Closes the rear of a robot's elbow housing, over a motor, and brings the harness in.

- Datum: the housing's rear face, with y and z measured from the roll axis. M4 threads at y = −40 and 107, z = −57 and 37. The housing's opening lies within the same limits, 147 by 94 mm, with 26 mm corners.
- Motor inside: 60 mm square, centred at (65, −16), ending 89 mm behind that face.
- A square-flange connector: 44 mm flange, M4 screws on a 34 mm square, 32 mm body. It reaches 28 mm inward from its seat.
- A pipe clamp for a 36 mm harness: 71 by 30 mm foot, two M6 at 52 mm. It takes the harness's pull, assumed 200 N at 29 mm above the foot.
- IP54, spatter, knocks from handling.
- It comes off for belt service.
- 300 a year.

Depth comes first. The connector sits behind the motor, so its seat must lie more than 89 + 28 mm back. I set it at 119 mm, which leaves 2 mm between connector and motor.

That makes a deep cup with a sloping side, plus thick pads for threads: a sand casting in A356, poured open side up. All four walls lean in toward the end, one of them strongly, so the pattern draws easily. Walls are about 5 mm, the sloping side grows from 5.4 to 6.9 mm toward the end, and the end wall is 7 mm. Two pads bring the end to 9 mm, so the clamp's M6 have 1.5 diameters of thread. Chills under both pads keep this thicker metal sound.

Clamp and connector share one milled face, with their centres 43 mm apart, so one cut makes both seats. The clamp takes the pull before the wires branch to the plug. A 7 mm rim, faced flat and set in liquid gasket, seals against the housing; four spot faces seat the screw heads. The clamp's two M6 and the connector's four M4 threads run right through the end wall, and dry screws would let water in along them. For IP54 I have these six screws set in thread sealant, of a grade that hand tools can still undo. A screw that is taken out is cleaned and sealed afresh.

CAD program (FreeCAD, mm):

```python
"""Elbow cover. x points forward, into the housing, whose rear face is at x = 5; the roll axis is at y = 0, z = 150."""

import math
import FreeCAD as App
import Part
from FreeCAD import Vector

DRAFT, STOCK = 1.5, 3  # degrees; height that the cut over the seats clears, of which 2 is cast metal
ELBOW_REAR = 5
ELBOW_COVER_END, CAST_COVER_WALL = -112, 4
CLEAR = {4: 4.5}
X = Vector(1, 0, 0)


def box_corners(y0, z0, y1, z1, r):
    return [(y0, z0, r), (y1, z0, r), (y1, z1, r), (y0, z1, r)]


def outline(points, x, inset=0):
    """A closed wire of lines and arcs at x, round a convex polygon (y, z, radius) that runs anticlockwise."""
    arcs = []
    for a, b, c in zip(points[-1:] + points[:-1], points, points[1:] + points[:1]):
        corner = Vector(x, b[0], b[1])
        back = (Vector(x, a[0], a[1]) - corner).normalize()
        on = (Vector(x, c[0], c[1]) - corner).normalize()
        middle = (back + on).normalize()
        centre = corner + middle * (b[2] / math.sin(back.getAngle(on) / 2))
        r = b[2] - inset
        arcs.append((centre + X.cross(back) * r, centre - middle * r, centre + on.cross(X) * r))
    edges = []
    for arc, following in zip(arcs, arcs[1:] + arcs[:1]):
        edges.append(Part.LineSegment(arc[2], following[0]).toShape())
        edges.append(Part.Arc(*following).toShape())
    return Part.Wire(edges)


def slab(points, start, end, inset=0):
    """An outline drawn along X with draft: it narrows toward its end."""
    lean = abs(end - start) * math.tan(math.radians(DRAFT))
    return Part.makeLoft([outline(points, start, inset), outline(points, end, inset + lean)], True, True)


ELBOW_COVER_SCREWS = [(y, z) for y in (-40, 107) for z in (93, 187)]
ELBOW_COVER_RIM, ELBOW_GLAND = 7, (85, 137)
CONNECTOR_SEAT = ELBOW_COVER_END - 2
CONNECTOR_PITCH = 34
CONNECTOR_D = 32
CONNECTOR_SCREWS = [(y * CONNECTOR_PITCH / 2, z * CONNECTOR_PITCH / 2) for y in (-1, 1) for z in (-1, 1)]
GRIP_Y = 42
GRIP_L = 71
GRIP_W = 30
GRIP_PITCH = 52
ELBOW_COVER_ROOT = [(-46, 116, 30), (-12, 87, 30), (113, 87, 32), (113, 193, 32), (-46, 193, 32)]
ELBOW_COVER_TIP = [(4, 110, 14), (20, 94, 14), (110, 94, 24), (110, 179, 22), (4, 179, 16)]


def elbow_cover_cup(start, end, inset):
    return Part.makeLoft([outline(ELBOW_COVER_ROOT, start, inset), outline(ELBOW_COVER_TIP, end, inset)], True, True)


def elbow_cover_skin():
    cup = elbow_cover_cup(ELBOW_REAR - 1, ELBOW_COVER_END, 0)
    cup = cup.makeFillet(5, [e for e in cup.Edges if abs(e.CenterOfMass.x - ELBOW_COVER_END) < 1e-3])
    y, z = ELBOW_GLAND
    rim = slab(box_corners(-48, 85, 115, 195, 8), ELBOW_REAR + 2, ELBOW_REAR - ELBOW_COVER_RIM)
    connector = slab(box_corners(y - 23, z - 23, y + 23, z + 23, 6), ELBOW_COVER_END + 4, CONNECTOR_SEAT - 2)
    grip = slab(box_corners(GRIP_Y - GRIP_W / 2, z - GRIP_L / 2, GRIP_Y + GRIP_W / 2, z + GRIP_L / 2, 4),
                ELBOW_COVER_END + 4, CONNECTOR_SEAT - 2, inset=-1)
    return cup.fuse(rim).fuse(connector).fuse(grip).removeSplitter()


def elbow_cover_room():
    return elbow_cover_cup(ELBOW_REAR + 2, ELBOW_COVER_END + 7, CAST_COVER_WALL + 0.5)


def elbow_cover_inside():
    # joint face
    cuts = [Part.makeBox(4, 225, 170, Vector(ELBOW_REAR, -80, 55))]
    # screws
    for y, z in ELBOW_COVER_SCREWS:
        cuts.append(Part.makeCylinder(CLEAR[4] / 2, ELBOW_COVER_RIM - 1, Vector(ELBOW_REAR, y, z), -X))
    return cuts


def elbow_cover_outside():
    # spot faces
    cuts = [Part.makeCylinder(8 / 2, 3, Vector(ELBOW_REAR - ELBOW_COVER_RIM + 1, y, z), -X) for y, z in ELBOW_COVER_SCREWS]
    # seats of clamp and connector
    cuts.append(Part.makeBox(STOCK, 115, 105, Vector(CONNECTOR_SEAT - STOCK, 10, 85)))
    # connector hole, with its lead-in chamfer
    mouth = Vector(CONNECTOR_SEAT, *ELBOW_GLAND)
    r, lead = (CONNECTOR_D + 0.4) / 2, 0.5
    cuts.append(Part.makeCylinder(r, 10, mouth, X))
    cuts.append(Part.makeCone(r + lead, r, lead, mouth, X))
    # The threads for clamp and connector run through the end wall; their six screws are set in thread sealant
    for side in (-1, 1):
        cuts.append(Part.makeCylinder(6 / 2, 10, Vector(CONNECTOR_SEAT, GRIP_Y, ELBOW_GLAND[1] + side * GRIP_PITCH / 2), X))
    for y, z in CONNECTOR_SCREWS:
        cuts.append(Part.makeCylinder(4 / 2, 10, mouth + Vector(0, y, z), X))
    return cuts


cover = elbow_cover_skin().cut(elbow_cover_room())
for tool in elbow_cover_inside() + elbow_cover_outside():
    cover = cover.cut(tool)

result = cover
Part.show(result)
```
